A robot kit needs an upright frame that a servo's lead can be threaded through. It stands on a flat chassis, z = 0, with its centre at x = y = 0.

Four M2.5 screws come up or down at x +/-8.6, y +/-8.3. Two M3 screws run along y at x +/-8.7, z 16, and hold whatever the pupils mount. Between them and the chassis, the plug on the lead's free end, 7.7 x 2.6 mm, has to pass.

The worst push is 98 N along y on one M3 screw, from a stalled servo. Keep it light, since it travels on the robot. It is used indoors and handled by children. We need 3,000 a year.

The load tips the frame about x, so its feet reach out along y: two strips, 6 mm wide and 22.5 mm long, with nothing between them but a low sill. The wall across them is 4.2 mm thick and 19.5 mm high.

A window 8.6 x 7.4 mm lets the plug through. Round it, the front is cut back by 1.7 mm to save mass, while the 6 mm posts at either side keep their full thickness. If one post takes all 98 N, its foot sees 98 x 12.3 / (6 x 4.2^2 / 6) = 68 MPa. 6061-T6 yields at about four times that.

Milling gives the shape its radii: R1.6 in the window's corners, and 1 mm at the wall's foot and round the recess's floor. The holes are 3 mm in the feet and 3.2 mm in the wall, with small countersinks. Anodising protects the surface. The wall also has a small blind hole under the window.

The wall stands at y 0.4 to 4.6, so that the rear screws seat from above too. Their holes are 3.7 mm from its back; the fillet takes 1 mm of that and half a 5 mm pan head 2.5 mm, which leaves the head 0.2 mm clear. With the wall 1 mm further back, the head would ride 0.4 mm up the fillet.

The lead rubs on the rims of the window and the recess, and fingers reach them, so they have the same 0.3 mm chamfer as the wall's outer edges. On the recess the cutter leaves off 2.3 mm above the feet, which it would hit; from there down, over the feet and the sill, the rim is broken by hand.

The model, in FreeCAD:

```python
"""Frame bracket."""

import math
import FreeCAD as App
import Part
from FreeCAD import Vector

EDGE = 0.3


def pair(x, y):
    return [(x, -y), (x, y)]


FRAME_HALF, FRAME_Y, FRAME_BASE, FRAME_WALL, FRAME_TOP, FRAME_FOOT = 11.7, (-11.5, 11), 3.7, (0.4, 4.6), 19.5, 6  # behind the wall's fillet there is room for 5 mm screw heads
FRAME_RECESS, FRAME_SILL_Y, FRAME_WINDOW = (1, 14.4, 1.7), -2.3, (8.6, 5.6, 13)  # low, high, deep; the sill's front edge; wide, low, high
FRAME_EYES, FRAME_HOLES, FRAME_HOLE, FRAME_SILL_HOLE = [(-8.7, 16), (8.7, 16)], pair(-8.6, 8.3) + pair(8.6, 8.3), 3, (3.2, 2, 1.5)
BRACKET_R, POCKET_R, BRACKET_FILLET, EYE, SINK, RUN_OUT = 2, 1.6, 1, 3.2, 0.6, 2.3  # a countersink is SINK wider than its hole


def rounded(corners):
    """A face through corners (x, y, radius)."""
    points, arcs = [Vector(x, y, 0) for x, y, _ in corners], []
    for k, here in enumerate(points):
        come = (here - points[k - 1]).normalize()
        go = (points[(k + 1) % len(points)] - here).normalize()
        turn, radius = come.getAngle(go), corners[k][2]
        inward = (go - come).normalize()
        run, rise = radius * math.tan(turn / 2), radius * (1 / math.cos(turn / 2) - 1)
        arcs.append((here - come * run, here + inward * rise, here + go * run))
    edges = []
    for before, arc in zip(arcs[-1:] + arcs, arcs):
        if (arc[0] - before[2]).Length > 1e-6:
            edges.append(Part.LineSegment(before[2], arc[0]).toShape())
        if (arc[2] - arc[0]).Length > 1e-6:
            edges.append(Part.Arc(*arc).toShape())
    return Part.Face(Part.Wire(edges))


def rounded_opening(wide, low, high, radius):
    """A rounded rectangle from low to high, centred across."""
    return rounded([(x, z, radius) for x, z in ((-wide / 2, low), (wide / 2, low), (wide / 2, high), (-wide / 2, high))])


def extrude_y(face, y0, y1):
    """A solid from y0 to y1, from a face drawn in x and z."""
    standing = face.rotated(Vector(0, 0, 0), Vector(1, 0, 0), 90)
    return standing.translated(Vector(0, y0, 0)).extrude(Vector(0, y1 - y0, 0))


def edges_at_y(shape, y):
    return [e for e in shape.Edges if abs(e.CenterOfMass.y - y) < 1e-5]


def upright(front, back, face, plain):
    """A wall from a face drawn in x and z. Its edges are broken down to the height plain, where the cutter must leave off"""
    part = extrude_y(face, front, back)
    part = part.makeChamfer(EDGE, edges_at_y(part, front) + edges_at_y(part, back))
    root = Part.makeBox(2 * FRAME_HALF, back - front, plain, Vector(-FRAME_HALF, front, 0))
    return part.fuse(root).removeSplitter()


def sunk_holes(places, down, d, deep):
    """What countersunk holes take out, from those places."""
    holes = []
    for place in places:
        holes.append(Part.makeCylinder(d / 2, deep, place, down))
        holes.append(Part.makeCone((d + SINK) / 2, d / 2, SINK / 2, place, down))
    return holes


def root_fillet(x0, x1, y, z, way):
    """The fillet along x between a floor at z and a wall at y that looks toward way."""
    r = BRACKET_FILLET
    corner, toe, top = Vector(x0, y, z), Vector(x0, y + way * r, z), Vector(x0, y, z + r)
    middle = Vector(x0, y + way * r * (1 - math.sqrt(0.5)), z + r * (1 - math.sqrt(0.5)))
    profile = Part.Wire([
        Part.LineSegment(corner, toe).toShape(),
        Part.Arc(toe, middle, top).toShape(),
        Part.LineSegment(top, corner).toShape(),
    ])
    return Part.Face(profile).extrude(Vector(x1 - x0, 0, 0))


def coved_pocket(face, floor):
    """What a pocket in a wall's front takes out, from a face drawn in x and z; it meets its floor in a cove."""
    pocket = extrude_y(face, floor - 20, floor)
    return pocket.makeFillet(BRACKET_FILLET, edges_at_y(pocket, floor))


def broken_rim(wide, low, high, y, way):
    """What breaks the rim of an opening in a wall at y that looks toward way. It starts outside the wall and ends inside the opening"""
    face = rounded_opening(wide + 4 * EDGE, low - 2 * EDGE, high + 2 * EDGE, POCKET_R + 2 * EDGE)
    part = extrude_y(face, y - 2 * EDGE, y + 2 * EDGE)
    return part.makeChamfer(3 * EDGE, edges_at_y(part, y - way * 2 * EDGE))


def frame_recess_face():
    inner, (low, high, _) = FRAME_HALF - FRAME_FOOT, FRAME_RECESS
    return rounded_opening(2 * inner, low, high, POCKET_R)


half, inner, (front, back), floor = FRAME_HALF, FRAME_HALF - FRAME_FOOT, FRAME_WALL, FRAME_WALL[0] + FRAME_RECESS[2]

foot = [(inner, back + BRACKET_FILLET, POCKET_R), (inner, FRAME_Y[1], BRACKET_R), (half, FRAME_Y[1], BRACKET_R), (half, FRAME_Y[0], 2.5), (inner, FRAME_Y[0], 2.5), (inner, FRAME_SILL_Y, POCKET_R)]
frame = rounded(foot + [(-x, y, r) for x, y, r in reversed(foot)]).extrude(Vector(0, 0, FRAME_BASE))
frame = frame.makeChamfer(EDGE, [e for e in frame.Edges if abs(e.CenterOfMass.z - FRAME_BASE) < 1e-5])

wall = rounded([(-half, 0, 0), (-half, FRAME_TOP, BRACKET_R), (half, FRAME_TOP, BRACKET_R), (half, 0, 0)])
frame = frame.fuse(upright(front, back, wall, FRAME_BASE + RUN_OUT)).removeSplitter()
frame = frame.fuse([root_fillet(-half, half, front, FRAME_BASE, -1), root_fillet(-half, half, back, FRAME_BASE, 1)]).removeSplitter()

frame = frame.cut(coved_pocket(frame_recess_face(), floor))  # it steps the window, and leaves a low sill between the feet
wide, low, high = FRAME_WINDOW
frame = frame.cut(extrude_y(rounded_opening(wide, low, high, POCKET_R), 0, FRAME_Y[1]))
frame = frame.cut([broken_rim(wide, low, high, floor, -1), broken_rim(wide, low, high, back, 1)])
frame = frame.cut(broken_rim(2 * inner, FRAME_BASE + RUN_OUT - POCKET_R, FRAME_RECESS[1], front, -1))  # the cutter leaves off above the feet; below, the rim is broken by hand

frame = frame.cut(sunk_holes([Vector(x, front, z) for x, z in FRAME_EYES], Vector(0, 1, 0), EYE, back - front))
frame = frame.cut(sunk_holes([Vector(x, y, FRAME_BASE) for x, y in FRAME_HOLES], Vector(0, 0, -1), FRAME_HOLE, FRAME_BASE))
z, d, deep = FRAME_SILL_HOLE
frame = frame.cut(Part.makeCylinder(d / 2, deep, Vector(0, floor, z), Vector(0, 1, 0)))

result = frame.removeSplitter()
Part.show(result)
```
